Four of these parts in each machine, 120 a year, hold the round steel baseplate of a vacuum coater level, with its underside 61 mm above two painted steel bearers of 40 mm square tube. Measured from the baseplate's axis they stand 100 mm to either side along the bearers and 205 mm to either side across them, and at each place an M10 bolt comes up through the middle of the bearer into a thread in the baseplate. Inside the bearer the bolt runs in a mild steel sleeve, 15.9 mm outside and 11 mm inside, which stands under the tube's 2.5 mm upper wall and keeps the bolt from crushing it. The jar, the baseplate and the pumping stack hung beneath it weigh about 1,530 N together; the pillars stand in dry cabinet air and pass up through a worktop with a 500 mm round opening on the same axis.

Each pillar is a spacer round a bolt, and what matters most is that all four have the same length. They are turned from 6061-T6 bar to 61 mm, with both ends faced square.

A quarter of the weight is 383 N. The end faces, 24 mm outside and 11.6 mm inside after their edges are broken, have 347 mm², so the weight presses them with 1.1 MPa. Aluminium is ample for that and needs no paint in dry air.

The 11 mm bore clears the M10 bolt, whose tension then closes through the pillar. That tension loads it far more than the weight does. Tightened to 20 N m, the bolt pulls with about 10 kN, which is 29 MPa over the whole end. The bearer's sleeve has only 69 mm² at its end, its edges being broken too; even if the wall between them spread nothing, the pillar would be pressed there with 145 MPa, and 6061-T6 yields at 240 MPa or more. The bolts should not be tightened much beyond that, as the sleeve's mild steel yields at 235 MPa, or 16 kN.

An outside diameter of 25 mm leaves 7.5 mm of bearer on each side, so the whole end is supported. The pillar's outermost point lies 241 mm from the baseplate's axis, which keeps it 9 mm inside the worktop's opening.

CAD program (build123d, mm):

```python
"""Baseplate pillar, drawn round its own axis, with its foot on the bearer at z = 0. FRAME_Z1 and PLATE_Z0 are the heights of the bearer's top and the baseplate's underside over the floor."""

from build123d import *

FRAME_Z1 = 1055
PLATE_Z0 = 1116
ADD = Mode.ADD
CLEAR = {3: 3.4, 4: 4.5, 5: 5.5, 6: 6.6, 8: 9, 10: 11, 12: 13}


def outline(points, plane=Plane.XY, r=0):
    with BuildSketch(plane) as sketch:
        Polygon(*points, align=None)
        if r:
            fillet(sketch.vertices(), r)
    return sketch.sketch


def turn(profile, place=Location(), mode=ADD):
    """Revolves (r, z) points about the z axis of place."""
    plane = Plane(place)
    revolve(outline(profile, Plane(place * Plane.XZ.location)), Axis(plane.origin, plane.z_dir), mode=mode)


def chamfered(outer, inner, zs, edge=0.5, mouth=0.3):
    """A turned ring with its edges broken."""
    a, b, (z0, z1) = inner / 2, outer / 2, zs
    turn([(a, z0 + mouth), (a + mouth, z0), (b - edge, z0), (b, z0 + edge), (b, z1 - edge), (b - edge, z1), (a + mouth, z1), (a, z1 - mouth)])


outer = 25
inner = CLEAR[10]
length = PLATE_Z0 - FRAME_Z1

with BuildPart() as part:
    chamfered(outer, inner, (0, length))

result = part.part
```
